- Closes the outer end of a tool beam and keeps a sliding carriage from running off its rail.
- Beam: 70 mm square tube. Inside its end is a plug with two M8 threads, 18 mm above and below the centre.
- Rail: under the beam, 34 mm wide and 29 mm high, ending 7 mm short of the beam's end.
- Carriage block: 70 mm wide, from 7.5 to 48 mm below the beam. A plate under it sticks out 4 mm further.
- The carriage must come off for service.
- Load: a leg of about 45 kg, pushed along by hand.
- 80 a year.

One plate can do both jobs. The upper part is a 70 mm square that covers the tube, and a tongue hangs 30 mm below it in the carriage's way.

The tongue is 48 mm wide, so it overlaps the block by about 7 mm on each side of the rail. It stops 18 mm above the plate under the carriage, which therefore passes freely until the block itself touches.

The load is a hand push, for which 8 mm S355 is ample. Two M8 screws hold the plate rather than a weld, because taking it off is how the carriage leaves the rail. Outline and tongue come from a single laser cut with no bend, and paint finishes it.

The part in CadQuery (millimetres):

```python
"""End plate."""

import cadquery as cq

CLEAR = {4: 4.5, 5: 5.5, 6: 6.6, 8: 9, 10: 11, 12: 13.5, 16: 17.5, 20: 21}
BEAM = 70
END_T = 8
END_SCREWS = (-18, 18)


def tongued_plate():
    """Its tongue keeps the carriage on the rail."""
    half = [(BEAM / 2, BEAM / 2), (BEAM / 2, -BEAM / 2), (24, -BEAM / 2 - 4), (24, -BEAM / 2 - 30)]
    return (
        cq.Workplane("XY")
        .polyline(half + [(-x, y) for x, y in half[::-1]])
        .close()
        .extrude(END_T)
        .edges("|Z and (not (>Y or <Y))")
        .fillet(3)
        .edges("|Z and (>Y or <Y)")
        .fillet(4)
    )


plate = (
    tongued_plate()
    .faces(">Z")
    .workplane(origin=(0, 0, END_T))
    .pushPoints([(0, z) for z in END_SCREWS])
    .hole(CLEAR[8])
)

result = plate
```
